Where a drive is screwed into its server tray, a plastic holder for light pipes lies between the drive and the tray's steel side, its right rail; this piece carries the screw's clamping force through it. From the drive's face, the steel side's flat seat, 6 mm across, is 3.9 mm away, and the plastic ends at 3.3 mm. Its bore is 4.96 mm at the drive's face and widens with its draft to 5.03 mm at the other end. Between 1.5 and 3.5 mm from the drive's face a light pipe runs past, its side 2.86 mm from the bore's axis. A 6-32 screw (3.5 mm) passes through and is tightened to 0.6 N·m. The piece must stay in the plastic while no drive is fitted; with two in each tray, 1,000,000 are needed a year.

At 0.6 N·m the screw pulls with about 0.6 / (0.2 × 0.0035) = 860 N. The ring that meets the drive, 4.8 mm outside its chamfer and 4 mm inside, has 5.5 mm² and sees about 155 MPa. Plastic would crush or creep there, so the spacer is C10C steel, and its 3.9 mm length makes a solid stack from side to drive.

The 4 mm hole clears the screw. The 5 mm body is 0.04 mm over the plastic's bore at the drive's face, and the draft leaves it a grip over about the first 1.9 mm, enough to hold it when pressed in. A head 5.6 mm across and 0.6 mm thick fills the space between plastic and steel side: it can't fall through toward the drive, and the side keeps it from backing out. Its rim is drawn 0.06 mm from the light pipe, so it can't be wider.

Cold heading and piercing form it from a slug with little waste, and zinc plating protects it.

The model, in CadQuery:

```python
"""Drive spacer. Steel between the right rail and the drive, so that the screw clamps no plastic. Its head is trapped between holder and rail"""

import cadquery as cq

DRIVE_HOLE = 4
SPACER_D = 5
SPACER_L = 3.9
SPACER_HEAD = 5.6
SPACER_HEAD_H = 0.6


def spacer_wall():
    """The spacer's outside, from the drive to the rail."""
    neck = SPACER_L - SPACER_HEAD_H
    return [(SPACER_D / 2 - 0.1, 0), (SPACER_D / 2, 0.1), (SPACER_D / 2, neck), (SPACER_HEAD / 2, neck), (SPACER_HEAD / 2, SPACER_L)]


result = (
    cq.Workplane("XZ")
    .polyline([(DRIVE_HOLE / 2, 0), *spacer_wall(), (DRIVE_HOLE / 2, SPACER_L)])
    .close()
    .revolve(360, (0, 0, 0), (0, 1, 0))
)
```
